- Keeps dust and hose water out of a robot's forearm, under a removable lid.
- The lid is flat, 104 x 124 mm, with corners of 14 mm.
- It covers a machined face round an opening of 70 x 100 mm with corners of 10 mm.
- Four M5 screws at (±42, ±52) from the middle hold the lid. A steel ring round each, 10 mm outside and 1 mm thick, sets the gap between lid and face.
- The lid comes off for service and goes back on by hand.
- 400 a year.

The steel rings fix the gap at 1 mm, however hard the screws are drawn up. So the gasket only needs to be soft and a little thicker. Closed-cell foam of 1.5 mm is squeezed by a third, takes up small faults in both faces, and lets no water through its body.

The outline follows the lid and the window follows the opening, so nothing hangs into the way of the valves and cables. That leaves a band of 17 mm at the sides and 12 at the ends.

The screw holes are 10 mm, to let the rings through. Inside each hole 5.8 mm of foam remain toward the window, so the sealing line passes the screws unbroken, and water that creeps down a thread stays outside it. The shape is flat and needs no die: it is cut from sheet by laser.

The part in build123d (millimetres):

```python
"""Valve plate gasket."""

import math
from dataclasses import dataclass
from build123d import *

GASKET_SHEET = 1.5
HATCH = (104, 124, 14, 6)  # valve plate on the forearm
HATCH_SCREWS, HATCH_WINDOW = (42, 52), (70, 100, 10)


def facing(origin, normal, across):
    """A work plane whose z looks out of the piece."""
    return Plane(origin=origin, z_dir=normal, x_dir=across)


def top(z, x=0, y=0):
    return facing((x, y, z), (0, 0, 1), (1, 0, 0))


def corners(x, y):
    return [(x, y), (-x, y), (-x, -y), (x, -y)]


def chamfered(profile):
    """The corners (r, z) of a turned profile; a third figure chamfers its corner."""
    out = []
    for before, here, after in zip([profile[-1], *profile], profile, [*profile[1:], profile[0]]):
        for other in (before, after) if len(here) > 2 else ():
            share = here[2] / math.dist(here[:2], other[:2])
            out.append((here[0] + (other[0] - here[0]) * share, here[1] + (other[1] - here[1]) * share))
        if len(here) == 2:
            out.append(here)
    return out


def turned(profile, plane=Plane.XY):
    """A solid of revolution about the plane's z."""
    with BuildPart() as solid:
        with BuildSketch(Plane.XZ):
            with BuildLine():
                Polyline(*chamfered(profile), close=True)
            make_face()
        revolve(axis=Axis.Z)
    return plane.location * solid.part


def closed(side):
    """A list of (radius, z), closed along the axis."""
    return [(0, side[0][1]), *side, (0, side[-1][1])]


def rod(plane, d, z0, z1, at=(0, 0)):
    return Solid.make_cylinder(d / 2, z1 - z0, facing(plane.from_local_coords((*at, z0)), plane.z_dir, plane.x_dir))


def block(plane, wide, high, corner, z0, z1, at=(0, 0)):
    with BuildPart() as solid:
        with BuildSketch(plane.offset(z0)):
            with Locations(at):
                RectangleRounded(wide, high, corner) if corner else Rectangle(wide, high)
        extrude(amount=z1 - z0)
    return solid.part


@dataclass
class Cut:
    """Holes or pockets at spots of a work plane, running down from it."""
    kind: str  # drill, tap, ream, bore, pocket, rim or mouth for the edge of a face or a hole, or back for a spot face or groove behind a narrower bore
    plane: Plane
    spots: list
    size: object  # a diameter; for a pocket or a rim, width, height and corner radius
    depth: float
    through: bool = False
    pitch: float = 0
    cored: float = 0  # diameter of the hole that is there before
    over: float = 0  # how far metal stands above the plane
    lead: float = 0
    fit: bool = False  # bored to H7, as is every bore with a lead-in


CENTRE = [(0, 0)]


def drilled(plane, spots, d, depth):
    return Cut("drill", plane, spots, d, depth, through=True)


def pocket(plane, size, depth, spots=CENTRE, **more):
    return Cut("pocket", plane, spots, size, depth, **more)


def rim_chip(wide, high, corner, depth):
    """What a chamfer takes off the edge of a round face or a rounded rectangle; it reaches past the edge for the draft of a cast wall."""
    if wide == high == 2 * corner:
        return turned([(corner - depth, 0), (corner + 1, -depth - 1), (corner + 1, 0)])
    with BuildPart() as chip:
        add(block(Plane.XY, wide + 2, high + 2, corner + 1, -depth - 2, 0))
        with BuildSketch(top(-depth - 2)):
            RectangleRounded(wide + 4, high + 4, corner + 2)
        extrude(amount=depth + 3, taper=45, mode=Mode.SUBTRACT)
    return chip.part


def pilot_drill(cut):
    """Diameter and full depth of the drill that goes ahead of a tap or reamer."""
    if cut.kind == "tap":
        return round((cut.size - cut.pitch) * 20) / 20, cut.depth + 2 * cut.pitch
    return cut.size - 0.2, cut.depth + 1


def cutters(cut):
    r, low = 0 if cut.kind in ("pocket", "rim") else cut.size / 2, -cut.depth - 0.5 * cut.through
    if cut.kind == "pocket":
        tool = block(Plane.XY, *cut.size, low, cut.over)
    elif cut.kind == "rim":
        tool = rim_chip(*cut.size, cut.depth)
    elif cut.kind == "mouth":
        tool = turned(closed([(r + cut.lead + 1, 1), (r - 1, low - 1)]))
    elif cut.kind in ("tap", "ream") and not cut.through:
        d, deep = pilot_drill(cut)
        tool = turned([(0, cut.over), (r, cut.over), (r, low), (d / 2, low), (d / 2, -deep), (0, -deep - d / 2 * math.tan(math.radians(20)))])
    elif cut.lead:
        tool = turned(closed([(r + cut.lead, 0), (r, -cut.lead), (r, low)]))
    else:
        tool = rod(Plane.XY, cut.size, low, cut.over)
    return [cut.plane.location * Pos(*spot) * tool for spot in cut.spots]


def machine(cuts):
    for cut in cuts:
        add(cutters(cut), mode=Mode.SUBTRACT)


def machined(blank, cuts=(), *less):
    with BuildPart() as piece:
        add(blank)
        machine(cuts)
        for solid in less:
            add(solid, mode=Mode.SUBTRACT)
    return piece.part


def shim_holes(spots, size):
    return drilled(top(GASKET_SHEET), spots, 2 * size, GASKET_SHEET)


size = HATCH
window = HATCH_WINDOW
spots = corners(*HATCH_SCREWS)

result = machined(block(Plane.XY, *size[:3], 0, GASKET_SHEET), [pocket(top(GASKET_SHEET), window, GASKET_SHEET), shim_holes(spots, 5)])
```
